- Covers the battery bay on top of a delivery drone. It is opened by hand at every battery change and swings 125° aft.
- Datum: middle of the body's rear end at the seam; y aft, z up.
- Opening in the body: 228 × 178 mm, corner radius 12, centred at y −227. The lid lies flush with the curved body, whose crown is at z 227 at y −340, 250 at −258 and 261 at −175.
- Hinge axis: across the body at y −139, z 269. Fixed knuckles 12 mm wide stand at x ±56.4. A 3 mm pin reaches inward from each.
- A finger well in the body reaches 2 mm under one side edge of the lid.
- Seal: soft foam tape, 3 mm wide and 2.4 mm thick when free, in a closed ring about 750 mm long on a land 3.4 mm below the outer surface. Squeezed, it pushes back with 6 kPa.
- Catch: two 10 × 3 mm magnets in the frame at x ±60, y −303, top faces at z 226.8; matching magnets go in the lid.
- Load: suction of about 10 N at 20 m/s. Rain.
- Yearly need: 100.

The lid needs a curved face, a hinge barrel and magnet seats in one light piece. At 100 a year I print it in PA12, which needs no tool.

The plate is 226 × 176 mm, 1 mm clear of the opening all round. It is 1.8 mm thick. Over a land 3.4 mm deep that leaves 1.6 mm for the tape, so the tape is squeezed by a third.

The hinge axis lies about 7 mm above the body's surface. An 8 mm barrel, 100 mm long, stands there on a 3 mm leaf. Its 3.3 mm bore turns freely on the pins. Two notches 12.8 mm wide in the rear edge clear the fixed knuckles.

At the front, two 13 mm posts reach down from the plate to z 227, with pockets 10.2 mm across and 3.1 mm deep for the magnets. They sit 164 mm from the hinge, so 10 N of suction at the middle asks about 5 N of them. The tape pushes too: 750 × 3 mm at 6 kPa is 13.5 N, also near the middle, which asks nearly 8 N more. That makes 13 N in all. A neodymium pair of this size pulls some 10 N across the 0.3 mm between the magnets, so the two pairs hold the lid with about 7 N to spare.

The part in build123d (millimetres):

```python
"""Hatch."""

import functools
import math
from build123d import *

HULL_ROWS = [  # y, half width, height, depth, taper of the upper and the lower half
    (-654, 28, 7, 6, 0.25, 0.25), (-650, 44, 19, 15, 0.28, 0.28), (-636, 61, 42, 32, 0.3, 0.3), (-608, 84, 72, 54, 0.3, 0.3),
    (-560, 114, 110, 82, 0.29, 0.26), (-498, 144, 151, 112, 0.26, 0.2), (-420, 173, 194, 143, 0.22, 0.15), (-340, 194, 227, 167, 0.18, 0.11),
    (-258, 206, 250, 180, 0.15, 0.11), (-175, 210, 261, 182, 0.14, 0.11), (-88, 207, 263, 182, 0.14, 0.11), (0, 200, 260, 180, 0.14, 0.11)]
HULL_FULLNESS = {1: 3.7, -1: 5.2}
HATCH_Y = -227
HATCH_W = 228
HATCH_L = 178
HATCH_CORNER = 12
HATCH_GAP = 1
HATCH_T = 1.8
HINGE_Y, HINGE_Z = HATCH_Y + HATCH_L / 2 - HATCH_GAP, 269
HINGE_D = 8
HINGE_HALF = 50
KNUCKLE_W = 12
HINGE_PIN = 3
MAGNET_X, MAGNET_Y, MAGNET_Z, MAGNET_D, MAGNET_T = 60, -303, 227, 10, 3
UP = (Align.CENTER, Align.CENTER, Align.MIN)
SIDES = (-1, 1)


def at(origin, axis=(0, 0, 1)):
    """A place whose z points along the axis."""
    return Plane(Vector(origin), z_dir=Vector(axis)).location


def closed_spline(points):
    return Wire([Edge.make_spline(points, parameters=list(range(len(points)))), Edge.make_line(points[-1], points[0])])


def arch(half, high, fullness, taper, steps=20):
    """Half a section, from +x over the crown to -x. Fullness 2 is an ellipse, 6 nearly square; taper draws the crown in."""
    points = []
    for k in range(steps + 1):
        c, s = math.cos(k * math.pi / steps), math.sin(k * math.pi / steps)
        reach = (abs(c) ** fullness + abs(s) ** fullness) ** (-1 / fullness)
        points.append((half * reach * c * (1 - taper * (reach * s) ** 2 - 0.02 * reach * s), high * reach * s))
    return points


@functools.cache
def hull(side, inset=0):
    """The upper (1) or lower (-1) half of the body as a solid, set in from its outer face."""
    length, width, height = -HULL_ROWS[0][0], max(row[1] for row in HULL_ROWS), max(row[2 if side > 0 else 3] for row in HULL_ROWS)
    sections = []
    for y, half, up, down, taper_up, taper_down in HULL_ROWS:
        high, taper = (up, taper_up) if side > 0 else (-down, taper_down)
        outline = arch(half * (1 - inset / width), high * (1 - inset / height), HULL_FULLNESS[side], taper)
        sections.append(closed_spline([Vector(x, y * (1 - inset / length), z) for x, z in outline]))
    return Solid.make_loft(sections)


def column(plan, side):
    """All that stands over (1) or under (-1) a plan, clear of the seam."""
    return extrude(Plane.XY.offset(20 * side) * plan, amount=300, dir=(0, 0, side), mode=Mode.PRIVATE)


def layer(plan, side, outer, inner):
    """The patch of the body's surface under a plan, between two depths."""
    with BuildPart() as patch:
        add(column(plan, side))
        add(hull(side, outer), mode=Mode.INTERSECT)
        add(hull(side, inner), mode=Mode.SUBTRACT)
    return patch.part


def posts(places, diameter, side, face, depth):
    """Bosses from the inside of a cover to a level face."""
    with BuildPart() as bosses:
        with Locations(*[at((x, y, face), (0, 0, side)) for x, y in places]):
            Cylinder(diameter / 2, 60, align=UP)
        add(hull(side, depth), mode=Mode.INTERSECT)
    return bosses.part


def hatch_plan(grow=0):
    with BuildSketch() as plan:
        with Locations((0, HATCH_Y)):
            RectangleRounded(HATCH_W + 2 * grow, HATCH_L + 2 * grow, HATCH_CORNER + grow)
    return plan.sketch


MAGNET_PLACES = [(side * MAGNET_X, MAGNET_Y) for side in SIDES]
KNUCKLE_X = HINGE_HALF + 0.4 + KNUCKLE_W / 2

with BuildPart() as hatch:
    add(layer(hatch_plan(-HATCH_GAP), 1, 0, HATCH_T))
    with Locations((0, HINGE_Y, HINGE_Z)):
        with GridLocations(2 * KNUCKLE_X, 0, 2, 1):
            Box(KNUCKLE_W + 0.8, 14, 40, mode=Mode.SUBTRACT)
        Cylinder(HINGE_D / 2, 2 * HINGE_HALF, rotation=(0, 90, 0))
        with Locations((0, -2.2, -4.1)):
            Box(2 * HINGE_HALF, 3, 8.2)
        Cylinder(HINGE_PIN / 2 + 0.15, 2 * HINGE_HALF, rotation=(0, 90, 0), mode=Mode.SUBTRACT)
    add(posts(MAGNET_PLACES, MAGNET_D + 3, 1, MAGNET_Z, 0.8))
    with Locations(*[(x, y, MAGNET_Z) for x, y in MAGNET_PLACES]):
        Cylinder(MAGNET_D / 2 + 0.1, MAGNET_T + 0.1, align=UP, mode=Mode.SUBTRACT)

result = hatch.part
```
